Two 3.2 mm steel pins end just below each side face of a cutting tool's head, and they must not creep out. We want a cover for them, the same on both sides: 4,000 a year.

Measure from the tool's origin, x along the cutter's travel and y up. One pin is fixed at (30,28.5). The other slides with the cutter, its centre moving along y 34.5 from x 27.0 to 32.8. A #6-32 screw at (29.8,21.8) clamps the housing wall onto the head and can pass through the cover.

The head has a recess 0.5 mm deep for it. The recess ends in front on the line from (30.4,10) to (43.9,34.6), and behind at x 26.0 for all y above 29. Its flat floor stops at y 38.6. The upper part is open to hands, oil and grit. No working load falls on it.

A 0.5 mm recess asks for 0.5 mm sheet. Tempered spring steel strip stays flat at that thickness although only one screw holds it. It is laser cut, tumbled so that no edge catches a finger, and phosphated.

The outline reaches from y 17.8, below the screw, to y 38.2, just short of the end of the flat floor. Its rear edge at x 26.3 and its sloping front edge each lie about 0.3 mm inside the recess. The recess therefore stops the cover from turning about its screw, and a second fixing isn't needed.

The fixed pin is covered completely. The sliding one reaches back to x 25.4 at the end of its travel, where the cover still overlaps more than two thirds of it.

The screw hole is 3.7 mm. All corners are rounded.

The model, in FreeCAD:

```python
"""Head cover."""

import FreeCAD as App
import Part
from FreeCAD import Vector

SCREW_HOLE = 3.7
HEAD_SCREWS = [(20.8, 31.6), (29.8, 21.8)]
COVER_T, COVER_BACK = 0.5, 26.3
COVER = [(COVER_BACK, 17.8, 1), (34.4, 17.8, 1), (43.3, 34, 2), (42.6, 38.2, 2.5), (COVER_BACK, 38.2, 0.5)]


points = [Vector(x, y, 0) for x, y, radius in COVER]
outline = Part.makePolygon(points + points[:1])
cover = Part.Face(outline).extrude(Vector(0, 0, COVER_T))
for x, y, radius in COVER:
    corner = Vector(x, y, COVER_T / 2)
    edge = min(cover.Edges, key=lambda e: e.CenterOfMass.distanceToPoint(corner))
    cover = cover.makeFillet(radius, [edge])

for x, y in HEAD_SCREWS[1:]:
    cover = cover.cut(Part.makeCylinder(SCREW_HOLE / 2, COVER_T + 2, Vector(x, y, -1)))

result = cover
Part.show(result)
```
